This is the left landing skid of a 70.6 kg drone: two legs and what stands on the ground between them. Origin on the ground under the drone's middle, x to the tail, y to the right.

The legs end in sockets of 25.2 mm bore under the frame. The front socket's axis meets the frame at (-284, -127, 468) and rises 107 back and 75 inward per 340 up. The rear one meets it at (276, -101, 586) and rises 114 forward and 82 inward per 371 up. Each leg stops 14 mm short of the frame. M5 cross bolts sit 46 mm (front) and 72 mm (rear) down the axes, square to them and parallel to the frame's underside, which falls 7° toward the tail. Aluminium cross braces, 23 mm in diameter, are welded to the legs at heights of 233 and 257 mm.

It should touch the ground about 228 mm from the centre line, near both ends, on rough stubble. In a 2 g landing one foot may take 690 N. We need 500 a year.

Both socket axes lie in one plane, splayed 12.5°, so a single tube bent in that plane makes legs and runner without a joint. I choose 6061, 25 mm outside to fit the sockets, with a 2 mm wall. It is bent in the T4 temper to a 55 mm radius and then aged to T6.

The runner is raised between its ends, 87 mm clear of the ground. The skid then stands on two short feet and doesn't rock on a ridge in the middle.

The worst place is the rear brace's weld. A 690 N push at the inner end of the rear foot acts about 108 mm from it, counting the splay, which makes 75 N m. The tube has 770 mm³, so the stress is 97 MPa. T6 tube takes that easily, but welding softens it to roughly 110 MPa. The margin is thin, and a drop test has to confirm it. The cross-bolt holes are 5.2 mm, drilled after bending so that they match the sockets.

The model, in CadQuery:

```python
"""Left skid, drawn upright in its own plane, y = 0. In the drone its top leans 12.5° inward and its origin lies on the ground, 231 mm left of the middle."""

import math
import cadquery as cq

FRAME_Z = 562
END_X, END_RISE, FOLD_LEAN = 294, 57, 7  # middles of the end frames, and the degrees that their tops lean toward the tail
FRONT = cq.Location((-END_X, 0, FRAME_Z - END_RISE), (0, FOLD_LEAN, 0))
REAR = cq.Location((END_X, 0, FRAME_Z + END_RISE), (0, FOLD_LEAN, 0))
BOX_H = 70
SKID_D, SKID_WALL, SKID_R, SKID_Y, SKID_SPLAY = 25, 2, 55, 231, 12.5
SKID_LINE = [(-280, 480), (-387, 140), (-365, 12.5), (-260, 12.5), (-156, 100), (156, 100), (265, 12.5), (387, 12.5), (387, 225), (273, 596)]
FOOT_LENGTH = {"front": 62, "rear": 88}
FOOT_BOLT = 16
LEG_GAP = 14

SKID = cq.Location((0, -SKID_Y, 0), (-SKID_SPLAY, 0, 0))
SKID_CORNERS = [cq.Vector(x, 0, z / math.cos(math.radians(SKID_SPLAY))) for x, z in SKID_LINE]
ENDS = {"front": (FRONT, 1, 0), "rear": (REAR, -2, -1)}  # the end frame, and the leg's knee and top in the skid's line


def foot_place(end):
    """Where a leg's axis meets its end frame, the way up the leg, and the way along the bolt; all in the skid's own frame."""
    frame, knee, top = ENDS[end]
    underside = cq.Plane(SKID.inverse * frame * cq.Location((0, 0, -BOX_H / 2)))
    low, normal = SKID_CORNERS[knee], underside.zDir
    up = (SKID_CORNERS[top] - low).normalized()
    at = low + up * ((underside.origin - low).dot(normal) / up.dot(normal))
    return at, up, up.cross(normal).normalized()


def skid_line():
    ends = {}
    for end in ENDS:
        at, up, _ = foot_place(end)
        ends[end] = at - up * LEG_GAP
    return [ends["front"], *SKID_CORNERS[1:-1], ends["rear"]]


line = skid_line()
path = cq.Workplane(obj=cq.Wire.makePolygon(line).fillet(SKID_R))

loop = (
    cq.Workplane(cq.Plane(line[0], cq.Vector(0, 1, 0), line[1] - line[0]))
    .circle(SKID_D / 2)
    .circle(SKID_D / 2 - SKID_WALL)
    .sweep(path)
)

for end in ENDS:
    at, up, along = foot_place(end)
    bolt = at + up * (FOOT_BOLT - FOOT_LENGTH[end])
    loop = loop.cut(cq.Workplane(cq.Plane(bolt, up, along)).circle(5.2 / 2).extrude(SKID_D, both=True))

result = loop
```
